- Lid of a model servo: closes the gear room, holds the upper shaft ends and hangs the servo in its tray. Datum: x from case centre toward the output, z from the servo's floor.
- Lower seam z 27, outline 39.9 x 19.8 mm. Lips on the case below, 0.9 mm thick and 37.8 x 17.7 mm over their outer faces, rise to z 28 inside the lid's walls and centre it. They stand only at x ±11 to ±14.5 along the sides and within y ±4.45 at the ends. Four 2 mm thread-forming screws rise to z 31.6 at x ±17.75, y ±7.7.
- Tray face z 28; four 4.6 mm holes, 48.5 x 10 mm apart.
- Output bearing, 10 mm outside, x 10, z 36.6 to 39.1: 120 N. The 6 mm shaft leaves upward.
- Brass bush, 3 mm, x -1, z 35.3 to 37.9: 110 N.
- 1.5 mm pin, x -10, top z 37.5. Gears reach z 35.85: the one on this pin is 15.4 mm across up to z 28.25, 9.4 mm up to z 32.95 and 5 mm to its top; the one at x -1, from z 33.45 to its top, is 14.6 mm; the output's, up to z 32.95, is 17.3 mm.
- A 2 mm pin circles the output at radius 5.8, standing up from a gear's face at z 32.95 to z 36.15. Stop it 90 degrees either side of +x: 186 N.
- Label 10.2 x 16 x 0.2 mm.
- Drops of 0.5 m; 30,000 yearly.

The lid takes bearing, pin and stop loads as well as the mounting, so it is one moulding in PA6-GF30 with ears 2.5 mm thick.

The roof is 1.2 mm, less the label's recess. Over the output a boss rises from z 38.7 to 40.2, which makes room for the bearing without lifting the whole lid. The seat is 10.02 mm, a slip fit, and is relieved above the inner ring so that the ring turns free.

Each travel stop is a hollow box tied to roof and side wall, because a free-standing rib would take 186 N in bending. A cradle takes 1.45 mm of the pin's width over 2.6 mm of height: 186 / (1.45 x 2.6) = 49 MPa.

The bush and the second pin sit in bosses under the roof. The screws bite into 1.6 mm pilot holes with about 4 mm of full thread. The label lies in a recess 0.25 mm deep, so its edge is not rubbed up.

CAD program (build123d, mm):

```python
"""Top case."""

import functools
import math
from collections import namedtuple
from build123d import *

LENGTH = 39.9
WIDTH = 19.8
CORNER_R = 0.8
EDGE_R = 0.3
Z_SEAM = 27.0
Z_EAR = 28.0
Z_SHOULDER = 36.7
Z_CROWN = 38.7
Z_BOSS = 40.2
DRAFT = 0.5
COVER_DRAFT = 1.0
EAR_SPAN = 55.6
EAR_THICK = 2.5
EAR_TIP_WIDTH = 19.4
EAR_CORNER_R = 1.2
EAR_COVE_R = 0.7
SCALLOP_R = 4.6
SCALLOP_DEPTH = 1.5
MOUNT_PITCH = (48.5, 10.0)  # standard-size servo tray
MOUNT_D = 4.6
MOUNT_CHAMFER = 0.7  # underneath
CROWN_WIDTH = 17.6
CROWN_DRAFT = 4.0
CROWN_EDGE_R = 0.2
CROWN_BLEND_R = 1.0
RAMP_X = -16.1  # foot of the 45 degree ramp
STEP_D = 19.8
BOSS_D = (13.0, 11.2)
SHAFT_HOLE_D = 6.3
LABEL_X = -7.9
LABEL = (10.2, 16.0, 0.2)
LABEL_R = 0.6
LABEL_PLAY = 0.2
LABEL_RECESS = 0.25
WALL = 1.0
ROOF = 1.2  # gear deck and roof
FIT = 0.05  # added to the diameter of the screws' pilot holes
LEAD_IN = 0.3
LIP_DRAFT = 3.0
SCREW_AT = (17.75, 7.7)
SCREW_BOSS_R = 1.95
SCREW_PILOT_D = 1.6  # 0.8 d for glass-filled nylon
CASE_PILOT_DEPTH = 8.5
Z_DECK = 25.3  # the gear deck is sunk below the seam
Z_CEILING = Z_CROWN - ROOF
Z_UNDER_SHOULDER = Z_SHOULDER - ROOF
Stage = namedtuple("Stage", "module pinion wheel shift angle backlash")
STAGE_3 = Stage(0.4, 10, 35, 0.2, 25, (0.01, 0.05))
STAGE_4 = Stage(0.5, 11, 33, 0.2, 25, (0.015, 0.015))


def centres(stage):
    return stage.module * (stage.pinion + stage.wheel) / 2


X_OUTPUT = 10.0
X_CENTRE = X_OUTPUT - centres(STAGE_4)
X_OUTER = X_CENTRE - centres(STAGE_3)
PIN_BORE = 1.52
Z_CENTRE_PIN_TOP = 37.7
Z_OUTER_PIN_TOP = 37.5
PIN_END_PLAY = 0.2  # over the longest pin
PIN_BOSS_D = 3.6
PIN_BOSS_CHAMFER = 0.4  # the outer pin's boss in the top case keeps off the teeth of gear 3
BUSH_D = 3.0  # spreads the centre pin's 110 N in the top case
BUSH_PRESS = 0.03
BUSH_BOSS = (5.4, 0.3)  # diameter, how far the bush stands out of it
THRUST_PAD = 0.2
RUN = 0.05  # grease film at a thrust face
END_PLAY = 0.15
FACE_GAP = 0.5  # between gears that overlap: twice what they can float together
WHEEL_1_FACE = 1.0
WHEEL_2_FACE = 1.2
WHEEL_3_FACE = 2.4
PINION_3_SPIGOT = 1.7
OUTPUT_FACE = 4.2
Z_GEAR_1 = Z_DECK + THRUST_PAD + RUN
Z_WHEEL_2 = Z_GEAR_1 + WHEEL_1_FACE + FACE_GAP
Z_GEAR_3 = Z_WHEEL_2 + WHEEL_2_FACE + FACE_GAP  # underside of its pinion and of the output wheel
Z_HAT = Z_GEAR_3 + OUTPUT_FACE  # top of gear 2's hat and of the output wheel
Z_WHEEL_3 = Z_HAT + FACE_GAP
Z_GEARS_TOP = Z_WHEEL_3 + WHEEL_3_FACE
Z_BUSH = Z_WHEEL_3 + PINION_3_SPIGOT + END_PLAY
BEARING = (6.0, 10.0, 2.5)  # MR106, static rating 218 N; at stall the lower one takes 135 N and the upper 120
BEARING_EDGE = 0.15
BEARING_SLIP = 0.02  # on the post and in the top case
BEARING_PLAY = 0.15  # along the shaft
Z_UPPER_BEARING = 36.6
SEAT_RELIEF = (8.8, 0.15)  # clears the upper bearing's inner ring
STOP_PIN = (2.0, 6.0)
STOP_PIN_DEPTH = 2.8  # in the wheel
STOP_PIN_R = 5.8
STOP_BLOCK = (4.5, 5.2)  # a box tied to roof and side wall: length, its inner face from the middle
STOP_WALL = 1.4
STOP_CRADLE = (1.05, 0.45)
STOP_CLEAR = 0.4  # above the output wheel
Z_STOP_PIN = Z_HAT - STOP_PIN_DEPTH
UP = (Align.CENTER, Align.CENTER, Align.MIN)
CORNERS = [(sx * SCREW_AT[0], sy * SCREW_AT[1]) for sx in (-1, 1) for sy in (-1, 1)]


def lean(height, angle=DRAFT):
    return height * math.tan(math.radians(angle))


def level(z):
    return Plane.XY.offset(z)


def drafted(plan, height, angle=DRAFT):
    """A level sketch extruded up or down, its sides leaning in by the draft."""
    solids = []
    for face in plan.faces():
        block = Solid.extrude(face, (0, 0, height))
        sides = [f for f in block.faces() if abs(f.normal_at().Z) < 0.5]
        solids.append(block.draft(sides, Plane(face.center(), z_dir=(0, 0, math.copysign(1, height))), angle))
    return solids


def core_pin(x, y, tip_d, z_root, z_tip, angle=DRAFT):
    """A round hole or boss with draft, narrowest at its tip."""
    height = abs(z_tip - z_root)
    return Solid.make_cone(tip_d / 2 + lean(height, angle), tip_d / 2, height, Plane((x, y, z_root), z_dir=(0, 0, math.copysign(1, z_tip - z_root))))


def mouth(x, y, d, z, into, size=LEAD_IN):
    """The 45 degree lead-in of a hole whose mouth lies at z."""
    return Solid.make_cone(d / 2 + size, d / 2 - size / 2, 1.5 * size, Plane((x, y, z), z_dir=(0, 0, into)))


def case_plan(z):
    with BuildSketch(level(z)) as plan:
        RectangleRounded(LENGTH, WIDTH, CORNER_R)
    return plan.sketch


def corner_blocks(z, x, y, radius):
    """The four corners beyond x and y, rounded toward the middle."""
    with BuildSketch(level(z)) as plan:
        with GridLocations(2 * x + 8, 2 * y + 8, 2, 2):
            RectangleRounded(8, 8, radius)
    return plan.sketch


def room_plan(z):
    """The inside of the case, less the four screw bosses."""
    with BuildSketch(level(z)) as plan:
        Rectangle(LENGTH - 2 * WALL, WIDTH - 2 * WALL)
        add(corner_blocks(0, SCREW_AT[0] - SCREW_BOSS_R, SCREW_AT[1] - SCREW_BOSS_R, SCREW_BOSS_R), mode=Mode.SUBTRACT)
        fillet([v for v in plan.vertices() if abs(v.X) > LENGTH / 2 - WALL - 0.01 or abs(v.Y) > WIDTH / 2 - WALL - 0.01], EDGE_R)
    return plan.sketch


def crown_plan(z, inset, x_from):
    """The label deck and the round step about the output."""
    with BuildSketch(level(z)) as plan:
        with Locations((X_OUTPUT, 0)):
            Circle(STEP_D / 2 - inset)
            Rectangle(X_OUTPUT - x_from, CROWN_WIDTH - 2 * inset, align=(Align.MAX, Align.CENTER))
        fillet([v for v in plan.vertices() if 0 < v.X < X_OUTPUT and abs(v.Y) > 1], CROWN_BLEND_R)
    return plan.sketch


def ramp(x_foot, z_foot):
    """All that lies beyond a 45 degree ramp."""
    with BuildSketch(Plane.XZ) as side:
        Polygon((x_foot - 3, z_foot - 3), (x_foot + 4, z_foot + 4), (x_foot - 3, z_foot + 4), align=None)
    return side.sketch


def crown():
    z_foot = Z_SHOULDER - EDGE_R
    with BuildPart() as deck:
        add(drafted(crown_plan(z_foot, 0, RAMP_X - 1), Z_CROWN - z_foot, CROWN_DRAFT))
        extrude(ramp(RAMP_X, Z_SHOULDER), WIDTH, both=True, mode=Mode.SUBTRACT)
        fillet([e for e in deck.edges() if e.center().Z > Z_SHOULDER and (e.bounding_box().min.Z > Z_CROWN - 0.01 or e.center().X < LABEL_X)], CROWN_EDGE_R)
        with BuildSketch(Plane.YZ.offset(X_OUTPUT)):  # coves along the deck's sides
            y_side = CROWN_WIDTH / 2 - lean(2 * EDGE_R, CROWN_DRAFT) - 0.01
            with Locations((0, Z_SHOULDER)):
                Rectangle(2 * (y_side + EDGE_R), 2 * EDGE_R)
            with Locations([(side * (y_side + EDGE_R), Z_SHOULDER + EDGE_R) for side in (-1, 1)]):
                Circle(EDGE_R, mode=Mode.SUBTRACT)
        extrude(amount=RAMP_X + 2 * EDGE_R - X_OUTPUT)
        add(drafted(case_plan(Z_EAR), Z_BOSS - Z_EAR, COVER_DRAFT), mode=Mode.INTERSECT)
    return deck.part


def crown_room():
    with BuildPart() as room:
        add(drafted(crown_plan(Z_UNDER_SHOULDER, WALL + 0.1, RAMP_X - 1), Z_CEILING - Z_UNDER_SHOULDER, COVER_DRAFT))
        extrude(ramp(RAMP_X + WALL * math.sqrt(2), Z_SHOULDER), WIDTH, both=True, mode=Mode.SUBTRACT)
    return room.part


def gear_room():
    """The inside of the top case, less its two travel stops."""
    with BuildPart() as room:
        add(drafted(room_plan(Z_SEAM), Z_UNDER_SHOULDER - Z_SEAM))
        add(crown_room())
        with BuildSketch(level(Z_CEILING), mode=Mode.PRIVATE) as plan:
            x_touch = X_OUTPUT - STOP_PIN[0] / 2 + lean(Z_CEILING - Z_STOP_PIN - STOP_PIN[1])
            (length, y), (radius, depth) = STOP_BLOCK, STOP_CRADLE
            with Locations((x_touch + depth, y)):
                Rectangle(length, WIDTH / 2 - WALL + EDGE_R - y, align=(Align.MAX, Align.MIN))
            with Locations((x_touch + depth - STOP_WALL, y + STOP_WALL)):
                Rectangle(length - STOP_WALL - WALL, WIDTH / 2, align=(Align.MAX, Align.MIN), mode=Mode.SUBTRACT)
            with Locations((x_touch + radius, STOP_PIN_R)):
                Circle(radius, mode=Mode.SUBTRACT)
            mirror(about=Plane.XZ)
        add(drafted(plan.sketch, Z_HAT + STOP_CLEAR - Z_CEILING), mode=Mode.SUBTRACT)
    return room.part


def ears():
    z_top = Z_EAR + EAR_THICK
    inset = lean(EAR_THICK + EAR_COVE_R, COVER_DRAFT) + 0.01
    with BuildPart() as air:  # over the ears, coved into the end walls and round their corners
        with BuildSketch(level(z_top)):
            Rectangle(2 * EAR_SPAN, 2 * WIDTH)
            RectangleRounded(LENGTH - 2 * inset, WIDTH - 2 * inset, CORNER_R - inset, mode=Mode.SUBTRACT)
        extrude(amount=EAR_THICK)
        fillet(air.faces().sort_by(Axis.Z)[0].inner_wires()[0].edges(), EAR_COVE_R)
    half = [(EAR_SPAN / 2, -EAR_TIP_WIDTH / 2), (EAR_SPAN / 2, EAR_TIP_WIDTH / 2), (LENGTH / 2, WIDTH / 2), (-LENGTH / 2, WIDTH / 2)]
    with BuildPart() as plate:
        with BuildSketch(level(Z_EAR), mode=Mode.PRIVATE) as plan:
            Polygon(*half, *[(-x, -y) for x, y in half], align=None)
            fillet([v for v in plan.vertices() if abs(v.X) > LENGTH / 2 + 1], EAR_CORNER_R)
            with GridLocations(EAR_SPAN + 2 * (SCALLOP_R - SCALLOP_DEPTH), 0, 2, 1):
                Circle(SCALLOP_R, mode=Mode.SUBTRACT)
            fillet([v for v in plan.vertices() if abs(v.X) > EAR_SPAN / 2 - 0.01 and abs(v.Y) < SCALLOP_R], EDGE_R)
        add(drafted(plan.sketch, EAR_THICK + EAR_COVE_R, COVER_DRAFT))
        add(air.part, mode=Mode.SUBTRACT)
        with Locations((0, 0, Z_EAR)):
            with GridLocations(*MOUNT_PITCH, 2, 2):
                Cylinder(MOUNT_D / 2, EAR_THICK, align=UP, mode=Mode.SUBTRACT)
                Cone(MOUNT_D / 2 + MOUNT_CHAMFER, MOUNT_D / 2, MOUNT_CHAMFER, align=UP, mode=Mode.SUBTRACT)
    return plate.part


@functools.cache
def make_top_case():
    seat_d = BEARING[1] + BEARING_SLIP
    z_seat = Z_UPPER_BEARING + BEARING[2] + BEARING_PLAY
    z_socket = Z_GEARS_TOP + END_PLAY
    with BuildPart() as top:
        add(drafted(case_plan(Z_EAR), Z_SHOULDER - Z_EAR, COVER_DRAFT))
        fillet(top.edges().group_by(Axis.Z)[-1], EDGE_R)
        extrude(case_plan(Z_SEAM), Z_EAR - Z_SEAM)
        add(ears())
        add(crown())
        with Locations((X_OUTPUT, 0, Z_CROWN)):
            Cone(BOSS_D[0] / 2, BOSS_D[1] / 2, Z_BOSS - Z_CROWN, align=UP)
        fillet(top.edges().group_by(Axis.Z)[-1], CROWN_EDGE_R)
        with BuildSketch(level(Z_CROWN)):
            with Locations((LABEL_X, 0)):
                RectangleRounded(LABEL[0] + 2 * LABEL_PLAY, LABEL[1] + 2 * LABEL_PLAY, LABEL_R + LABEL_PLAY)
        extrude(amount=-LABEL_RECESS, mode=Mode.SUBTRACT)
        add(gear_room(), mode=Mode.SUBTRACT)
        # bearing seat
        add(core_pin(X_OUTPUT, 0, seat_d + 2 * ROOF, Z_CEILING, Z_UPPER_BEARING, LIP_DRAFT))
        with Locations((X_OUTPUT, 0, Z_UPPER_BEARING)):
            Cylinder(seat_d / 2, z_seat - Z_UPPER_BEARING, align=UP, mode=Mode.SUBTRACT)
            Cylinder(SEAT_RELIEF[0] / 2, z_seat + SEAT_RELIEF[1] - Z_UPPER_BEARING, align=UP, mode=Mode.SUBTRACT)
            Cylinder(SHAFT_HOLE_D / 2, Z_BOSS - Z_UPPER_BEARING, align=UP, mode=Mode.SUBTRACT)
        add(mouth(X_OUTPUT, 0, seat_d, Z_UPPER_BEARING, 1), mode=Mode.SUBTRACT)
        # seat of the centre pin's bush, and socket of the outer pin
        for x, boss_d, hole_d, z_mouth, z_pin, lead in ((X_CENTRE, BUSH_BOSS[0], BUSH_D - BUSH_PRESS, Z_BUSH + BUSH_BOSS[1], Z_CENTRE_PIN_TOP, BEARING_EDGE),
                                                        (X_OUTER, PIN_BOSS_D, PIN_BORE, z_socket, Z_OUTER_PIN_TOP, 0.2)):
            add(core_pin(x, 0, boss_d, Z_CEILING, z_mouth, LIP_DRAFT))
            with Locations((x, 0, z_mouth)):
                Cylinder(hole_d / 2, z_pin + PIN_END_PLAY - z_mouth, align=UP, mode=Mode.SUBTRACT)
            add(mouth(x, 0, hole_d, z_mouth, 1, lead), mode=Mode.SUBTRACT)
        chamfer(top.faces().filter_by(Plane.XY).sort_by_distance((X_OUTER, 0, z_socket))[0].outer_wire().edges(), PIN_BOSS_CHAMFER)
        # pilot holes for the case screws
        for x, y in CORNERS:
            add(core_pin(x, y, SCREW_PILOT_D - 2 * lean(CASE_PILOT_DEPTH) + FIT, Z_SEAM, Z_SEAM + CASE_PILOT_DEPTH), mode=Mode.SUBTRACT)
            add(mouth(x, y, SCREW_PILOT_D, Z_SEAM, 1, 0.2), mode=Mode.SUBTRACT)
    return top.part


result = make_top_case()
```
